- Moving table of an enclosed belt axis; 200 a year.
- Datum: the body's middle plane and base; lengths from the carriage's middle.
- Passes three roof slots, 9 wide, at 0 and ±32; body top at 60. Steel bands, 13 wide, cover the slots and pass over whatever goes through them, lifted 4.5.
- Eight rollers (24 x 11, bore 8) centred at ±43: four at ±56 along, height 33; four at ±28, height 38. Each has a 0.5 shim behind it. Those at ±28 sit on studs 0.5 eccentric, whose screws stand at ±28.5.
- Belt ends: pull line at height 50.7, 1,600 N.
- Buffers meet its ends at ±70, centred ±32 across, heights 26.5 to 41.5. Once they have given 4 mm, steel stop pins, 6 across, meet the same ends at ±32, height 50.
- Customers' M6 square nuts in two rows, 96 apart, on top.
- Oil from both ends must reach the rods between the rollers.
- Caps close both ends: M4 screws at ±32, height 73.5; oil ports at ±15.5, height 67.5.
- An oiler on each carrier: M4 screws at ±10 along, height 38.5; it takes its oil at the middle, height 35.5.
- Side seals hang in dovetails at ±56 across; plastic deflectors, 19.7 wide and 29.9 long, guide the bands at the tunnels' ends.
- Loads: 1,000 N down, 900 N sideways, 100 Nm roll or pitch, 75 Nm yaw, reversing.
- Room: 125 wide, up to height 90.

Table, two roller carriers and belt anchor share one section, so they are extruded together, sawn to 140 mm and milled. Cutting the same shape from a block would start with 2.4 kg.

Each leg hangs by a web 7.5 mm thick, which leaves 0.75 mm a side in its slot. The webs are milled back to 80 mm of length or less, so the bands have 30 mm at each end to rise and fall through tunnels in the table. Yaw loads the web roots most: about 75 MPa is estimated, to be tested. That asks for 6061-T6 and R2 at the roots.

The carriers are faced back 0.5 mm round 12 mm bosses, so the rollers seat on the bosses alone. Each has a 6.5 mm spigot hole and an M4 thread for its roller. The anchor is 34 mm long, with an 8 mm pin hole and an M4 thread for the belt's clamps.

Oil galleries come with the extrusion; slanted and upright drillings lead down to an outlet between the rollers. The slanted one cuts into a band's tunnel, so a brass pipe, 2 mm across and 15 mm long, is glued into it. A 2.5 mm ball shuts its mouth, and an M4 set screw the upright one's; without pipe, ball and screw the oil leaks away before the rods.

CAD program (CadQuery, mm):

```python
"""Carriage."""

import cadquery as cq
from math import cos, radians, sin, tan

PITCH = {2.5: 0.45, 3: 0.5, 4: 0.7, 5: 0.8, 6: 1.0}
LEAD_IN = 0.3
BODY_W = 120
BODY_R = 1
GROOVE_W = 5
GROOVE_DEEP = 1
PRESS = 0.02
BAND_PITCH = 32
BAND_XS = (-BAND_PITCH, 0, BAND_PITCH)
ROD_X = 43
ROLLER_W = 11
ROLLER_TO_ROD = 14
FIXED_Y, FIXED_Z = 56, 33
SETTING_Y, SETTING_Z = 28, 38  # on eccentric studs, set through a hole in the body's side at this height
LOWER_ROD_Z, UPPER_ROD_Z = FIXED_Z - ROLLER_TO_ROD, SETTING_Z + ROLLER_TO_ROD
ROLLER_SHIM_T = 0.5
BOSS_X, BOSS_D, BOSS_H, BOSS_STOCK = ROD_X - ROLLER_W / 2 - ROLLER_SHIM_T, 12, 0.5, 0.5
ECCENTRICITY = 0.5
SPIGOT_D = 6.5
SPIGOT_DEEP = 4
TABLE_L, TABLE_Z, TABLE_UNDER, TABLE_GROOVE_Z = 140, 80, 61, 72.5
TABLE_SLOT_X, TABLE_SLOT = 48, (7, 3, 10.5, 6.5)  # for a DIN 562 M6 nut
TUNNEL_W, TUNNEL_Z, TUNNEL_H = 20.5, 63.9, 3.5
WEB_T, WEB_L = 7.5, 80
WEB_R, TUNNEL_R = 2, 0.6  # at the webs' roots, and at the ends of the tunnel floors that they hang from
RELIEF_W, RELIEF_H, RELIEF_Z = 18, 10, 62.1  # where the bands dive
CARRIER_X, CARRIER_BOTTOM, CARRIER_TOP, PAD_TOP = 24, 26.5, 55, 44.5
ANCHOR_L, ANCHOR_W, ANCHOR_BOTTOM = 34, 14, 35
PIN_D = 8
PIN_Z = 42
TENSION_Z = 55.5
SEAL_X = 56
SEAL_TOP = 62.5
SEAL_W, SEAL_PLAY, SEAL_FOOT = 7.6, 0.2, (2.4, 3.6, 2.5)  # a gap seal, loose in a dovetail of this neck, top and height
CAP_SCREW_X = 32
CAP_SCREW_Z = 73.5
CAP_THREAD = 12
NIPPLE_X = 15.5
NIPPLE_Z = 67.5
OILER_Z = (LOWER_ROD_Z + UPPER_ROD_Z) / 2
OILER_SCREW_Y = 10
OILER_SCREW_DZ = 3
GALLERY_D = 3
DOWNWAY_L = 34
OUTLET_D = 3
OIL_PLUG_THREAD = 6
PIPE_SLOPE = 25
PIPE_HOLE = 2.05
BALL_D = 2.5
BALL_SEAT = 4
PIPE_MOUTH = (BAND_PITCH + WEB_T / 2 - NIPPLE_X) / cos(radians(PIPE_SLOPE))  # from the gallery's axis to the web's outer face
SIDES = (-1, 1)


def seat(point, way):
    """A workplane at a point, with its z along a way."""
    return cq.Workplane(cq.Plane(origin=point, normal=way))


def fitted(places, d, depth, lead=LEAD_IN):
    """A reamed or bored seat with its lead-in."""
    return places.cskHole(d, d + 2 * lead, 90, depth)


def rounded(*corners):
    """A polygon of (x, y) or (x, y, radius) corners."""
    points = [cq.Vector(c[0], c[1]) for c in corners]
    outline = cq.Workplane("XY")
    for i, (point, corner) in enumerate(zip(points, corners)):
        r = corner[2] if len(corner) > 2 else 0
        back = (points[i - 1] - point).normalized()
        ahead = (points[(i + 1) % len(points)] - point).normalized()
        half = back.getAngle(ahead) / 2
        start = point + back * (r / tan(half))
        outline = outline.lineTo(start.x, start.y) if i else outline.moveTo(start.x, start.y)
        if r:
            middle = point + (back + ahead).normalized() * (r / sin(half) - r)
            end = point + ahead * (r / tan(half))
            outline = outline.threePointArc((middle.x, middle.y), (end.x, end.y))
    return outline.close().val()


def symmetric(*half):
    """The polygon whose right half has these corners, from the bottom up."""
    return rounded(*half, *((-c[0], *c[1:]) for c in reversed(half)))


def rounded_rect(w, h, r):
    """A centred rectangle with rounded corners."""
    return symmetric((w / 2, -h / 2, r), (w / 2, h / 2, r))


def t_slot(mouth, lip, width, depth, r=0.6):
    """A T-slot under a face along x."""
    return symmetric((width / 2, -lip - depth, r), (width / 2, -lip, r), (mouth / 2, -lip, 0.3), (mouth / 2, 0, 0.5), (mouth / 2 + 1, 0), (mouth / 2 + 1, 1))


def seal_foot(play):
    """The dovetail that holds a side seal, above y = 0."""
    neck, top, high = SEAL_FOOT
    return symmetric((neck / 2 - play, -0.5), (neck / 2 - play, 0), (top / 2 - play, high - play, 0.4))


def pair(x, y):
    """A point and its mirror image."""
    return [(s * x, y) for s in SIDES]


def carriage_section():
    """The extrusion: the table, two roller carriers, and the belt anchor between them."""
    edge, web_in, web_out = BODY_W / 2, BAND_PITCH - WEB_T / 2, BAND_PITCH + WEB_T / 2
    seal_in, pad = SEAL_X - SEAL_W / 2 - 2 * SEAL_PLAY, BOSS_X + BOSS_STOCK
    outline = symmetric((ANCHOR_W / 2, ANCHOR_BOTTOM, 3), (ANCHOR_W / 2, CARRIER_TOP, 1), (WEB_T / 2, CARRIER_TOP, 0.5), (WEB_T / 2, TABLE_UNDER, WEB_R),
                        (web_in, TABLE_UNDER, WEB_R), (web_in, CARRIER_TOP, 0.5), (CARRIER_X, CARRIER_TOP, 1), (CARRIER_X, CARRIER_BOTTOM, 1),
                        (pad, CARRIER_BOTTOM, 0.4), (pad, PAD_TOP, 0.4), (web_out, PAD_TOP + 2, 0.5), (web_out, TABLE_UNDER, WEB_R),
                        (seal_in, TABLE_UNDER, 0.4), (seal_in, SEAL_TOP), (edge, SEAL_TOP, 0.4), (edge, TABLE_Z, BODY_R))
    return (
        cq.Sketch()
        .face(outline)
        .push(pair(SEAL_X, SEAL_TOP))
        .face(seal_foot(0), mode="s")
        .push(pair(TABLE_SLOT_X, TABLE_Z))
        .face(t_slot(*TABLE_SLOT), mode="s")
        .push(pair(edge, TABLE_GROOVE_Z))
        .face(rounded_rect(2 * GROOVE_DEEP, GROOVE_W, 0.4), mode="s")
        .push(pair(CAP_SCREW_X, CAP_SCREW_Z))
        .circle((4 - PITCH[4]) / 2, mode="s")
        .push(pair(NIPPLE_X, NIPPLE_Z))
        .circle(GALLERY_D / 2, mode="s")
        .push(pair(BAND_PITCH / 2 - 2, CAP_SCREW_Z + 0.5))  # core
        .face(rounded_rect(24, 5, 1.5), mode="s")
        .push([(x, TUNNEL_Z) for x in BAND_XS])
        .face(symmetric((TUNNEL_W / 2, 0, TUNNEL_R), (TUNNEL_W / 2, TUNNEL_H, 0.4)), mode="s")
        .reset()
    )


STUDS = [(e * y, z) for y, z in ((FIXED_Y, FIXED_Z), (SETTING_Y, SETTING_Z)) for e in SIDES]
OILER_SCREWS = [(e * OILER_SCREW_Y, OILER_Z + OILER_SCREW_DZ) for e in SIDES]


def stud_axis(y, z):
    """Where a stud's screw stands for a roller at y, z: the eccentrics are at the middle of their throw."""
    return (y + ECCENTRICITY * (y > 0) - ECCENTRICITY * (y < 0), z) if z == SETTING_Z else (y, z)


def pipe_way(side):
    """The way from an oil gallery, out and down along the hole of its pipe."""
    return (side * cos(radians(PIPE_SLOPE)), 0, -sin(radians(PIPE_SLOPE)))


def on_pipe(side, run):
    """The place on that way, so far from the gallery's axis."""
    return seat((side * NIPPLE_X, 0, NIPPLE_Z), pipe_way(side)).workplane(offset=run)


carriage = cq.Workplane("XZ", origin=(0, TABLE_L / 2, 0)).placeSketch(carriage_section()).extrude(TABLE_L)

for e in SIDES:
    end = cq.Workplane(cq.Plane(origin=(0, e * TABLE_L / 2, 0), xDir=(-e, 0, 0), normal=(0, e, 0)))
    # room for the belt clamp
    carriage = carriage.cut(end.rect(ANCHOR_W + 2, TABLE_UNDER, centered=(True, False)).extrude((ANCHOR_L - TABLE_L) / 2))
    carriage = carriage.cut(
        end.pushPoints([(x, RELIEF_Z) for x in BAND_XS]).slot2D(RELIEF_W, RELIEF_H).extrude((WEB_L - TABLE_L) / 2)
    )
    carriage = carriage.copyWorkplane(end).pushPoints(pair(CAP_SCREW_X, CAP_SCREW_Z)).hole(4, CAP_THREAD)

carriage = fitted(carriage.copyWorkplane(seat((0, ANCHOR_L / 2, PIN_Z), (0, 1, 0))), PIN_D - PRESS, ANCHOR_L)
carriage = carriage.copyWorkplane(seat((0, ANCHOR_L / 2, TENSION_Z), (0, 1, 0))).hole(4, ANCHOR_L)

axes = [stud_axis(*stud) for stud in STUDS]
for s in SIDES:
    side = cq.Workplane(cq.Plane(origin=(s * BOSS_X, 0, 0), xDir=(0, s, 0), normal=(s, 0, 0)))
    carriage = carriage.cut(side.rect(TABLE_L, CARRIER_TOP, centered=(True, False)).extrude(BOSS_STOCK))
    # faced back round the roller bosses
    carriage = carriage.cut(
        side.rect(TABLE_L, CARRIER_TOP, centered=(True, False)).pushPoints(axes).circle(BOSS_D / 2).extrude(-BOSS_H)
    )
    carriage = fitted(carriage.copyWorkplane(side).pushPoints(axes), SPIGOT_D, SPIGOT_DEEP)
    carriage = carriage.copyWorkplane(side).pushPoints(axes + OILER_SCREWS).hole(4, BOSS_X - CARRIER_X)
    carriage = carriage.copyWorkplane(side).pushPoints([(0, OILER_Z)]).hole(OUTLET_D, BOSS_X - BAND_PITCH)

    downway = seat((s * BAND_PITCH, 0, CARRIER_BOTTOM), (0, 0, -1))
    carriage = carriage.copyWorkplane(downway).hole(4, OIL_PLUG_THREAD)
    carriage = carriage.copyWorkplane(downway).hole(4 - PITCH[4], DOWNWAY_L)

    pipe = on_pipe(s, PIPE_MOUTH + 1)
    carriage = carriage.copyWorkplane(pipe).hole(PIPE_HOLE, PIPE_MOUTH + 1)
    carriage = carriage.copyWorkplane(pipe).hole(BALL_D - PRESS, BALL_SEAT + 1)

result = carriage
```
